- Holds a drone's folded arm for transport; the arm snaps in and is pulled out by hand.
- Datum: the flat vertical side of the frame, midway between two M6 threads 40 mm apart, one above the other. x points outward, y up.
- The folded arm is a 50 mm tube. Its axis crosses at x = 147, y = 120, and runs aft, rising 16 degrees and closing on the frame by 5.
- A rubber ring is bonded in round the tube: 58 mm outside, 15 mm wide, wrapping 232 degrees. Its mouth faces outward, 17 degrees above level.
- Pulling the arm free loads the ring with up to 190 N toward the mouth.
- The part is also used turned over, for an arm that folds downward.
- The screws must stay tight through years of sun, rain and van journeys.
- 200 a year.

The tube crosses at a compound angle, so the seat is a 58 mm bore tilted in two directions, open over the same arc as the rubber. Printing in PA12 gives that without a special set-up, and 200 a year don't pay for a mould.

The body is a bracket 20 mm thick that rises from the foot to the fork. Pockets 7 mm deep on both sides leave a 6 mm web between flanges, with a rib along it, which saves material where bending is low.

The 190 N pull acts about 71 mm from the middle of the foot, so it tips the foot with 13.5 N m. Over screws 40 mm apart that is about 340 N, and the direct pull adds 90 N to each: little for an M6.

Nylon creeps under a screw head. The 10 mm foot therefore has 8.3 mm holes for steel sleeves that take the preload. The fork's root covers the upper screw, so a 12.8 mm channel runs through it for screw, washer and key.

The part in build123d (millimetres):

```python
"""Cradle right."""

import math
from functools import cache
from build123d import *

ARM_Z = 568  # height of the arms' axes
CORNERS = [(1, -1), (-1, -1), (1, 1), (-1, 1)]
WASHER = (12, 6.4, 1.6)
BEAM_OUT = 175
JOINT_R, HINGE_ROLL, FOLD = 440, 24, 137
PIVOT_X = 39
PIVOT_Z = -37
CRADLE_Y, CRADLE_T, CRADLE_SCREW_Z = 59, 20, 20
CENTRED_DOWN = (Align.CENTER, Align.CENTER, Align.MAX)
UP = Vector(0, 0, 1)
EAST = Vector(1, 0, 0)
NORTH = Vector(0, 1, 0)


def sin(degrees):
    return math.sin(math.radians(degrees))


def cos(degrees):
    return math.cos(math.radians(degrees))


def at(point, way=UP, x=None):
    """A place whose z axis points along way."""
    return Plane(origin=point, z_dir=way, x_dir=x).location


def holes(places, d, depth):
    """Holes that go into the piece against each place's z axis."""
    with Locations(*places):
        Cylinder(d / 2, depth, align=CENTRED_DOWN, mode=Mode.SUBTRACT)


def outline(points, plane=Plane.XY):
    """A face through corners (u, v), or (u, v, radius) where they are rounded."""
    clockwise = sum(a[0] * b[1] - a[1] * b[0] for a, b in zip(points, [*points[1:], points[0]])) < 0
    with BuildSketch(plane) as sketch:
        with BuildLine():
            Polyline(*[p[:2] for p in (points[::-1] if clockwise else points)], close=True)
        make_face()
        for p in points:
            if len(p) == 3:
                fillet(sketch.vertices().sort_by_distance((p[0], p[1], 0))[0], p[2])
    return sketch.sketch


CRADLE_FOOT, CRADLE_ALONG = 10, 296  # the fork takes the folded arm this far from its joint face
CRADLE_OUTLINE = [(0, -31), (CRADLE_FOOT, -31, 2), (CRADLE_FOOT, -12, 2), (36, -6, 20), (122, 81, 20), (166, 81, 2), (166, 120), (156, 120), (156, 161, 2), (122, 161, 24), (10, 30, 10), (0, 30)]
CRADLE_POCKETS = [[(24, 36), (32, 26), (110, 111), (106, 130)], [(34, 22), (42, 12), (114, 86), (111, 106)]]
LINER_R = 29
LINER_WRAP = 232
LIMITER = (8, 6.4, CRADLE_FOOT)  # the steel sleeve that takes a screw's preload: outside, bore, length


def fork_seat(k):
    """A folded arm's axes where its cradle takes it; the arm comes in along x."""
    return HINGES[k] * PIN * Rot(0, 0, FOLD) * PIN.inverse() * Pos(0, 0, CRADLE_ALONG)


def cradle(k):
    seat, lip = Plane(CRADLES[k].inverse() * fork_seat(k)), (LINER_R * cos(LINER_WRAP / 2), LINER_R * sin(LINER_WRAP / 2))
    with BuildPart() as part:
        extrude(outline(CRADLE_OUTLINE), CRADLE_T / 2, both=True)
        with BuildSketch(seat):
            Circle(LINER_R)
            add(outline([lip, (-50, 40), (-50, -40), (lip[0], -lip[1])]))
        extrude(amount=2 * CRADLE_T, both=True, mode=Mode.SUBTRACT)
        for s in (-1, 1):  # a web between two flanges, with a rib along it
            for pocket in CRADLE_POCKETS:
                extrude(outline([(*corner, 3) for corner in pocket], Plane.XY.offset(s * CRADLE_T / 2)), 7, dir=(0, 0, -s), mode=Mode.SUBTRACT)
        holes([at((CRADLE_FOOT, y, 0), EAST) for y in (-CRADLE_SCREW_Z, CRADLE_SCREW_Z)], LIMITER[0] + 0.3, CRADLE_FOOT)
        holes([at((80, CRADLE_SCREW_Z, 0), EAST)], WASHER[0] + 0.8, 80 - CRADLE_FOOT)
    return part.part


@cache
def make_cradle_right():
    return cradle(0)


def outward(sx, sy):
    return Vector(sx, sy, 0).normalized()


def to_pivot(sx, sy):
    """From the arm's axis to its pivot: toward the flank, and up on front arms, down on rear ones."""
    return outward(sx, -sy) * cos(HINGE_ROLL) - UP * sy * sin(HINGE_ROLL)


def on_axis(sx, sy, radius):
    return outward(sx, sy) * radius + UP * ARM_Z


HINGES = [at(on_axis(*c, JOINT_R), outward(*c), to_pivot(*c)) for c in CORNERS]
CRADLES = [at((sx * BEAM_OUT, -sy * CRADLE_Y, ARM_Z), NORTH * sx * sy, sx * EAST) for sx, sy in CORNERS]
PIN = at((PIVOT_X, 0, PIVOT_Z), NORTH)

result = make_cradle_right()
```
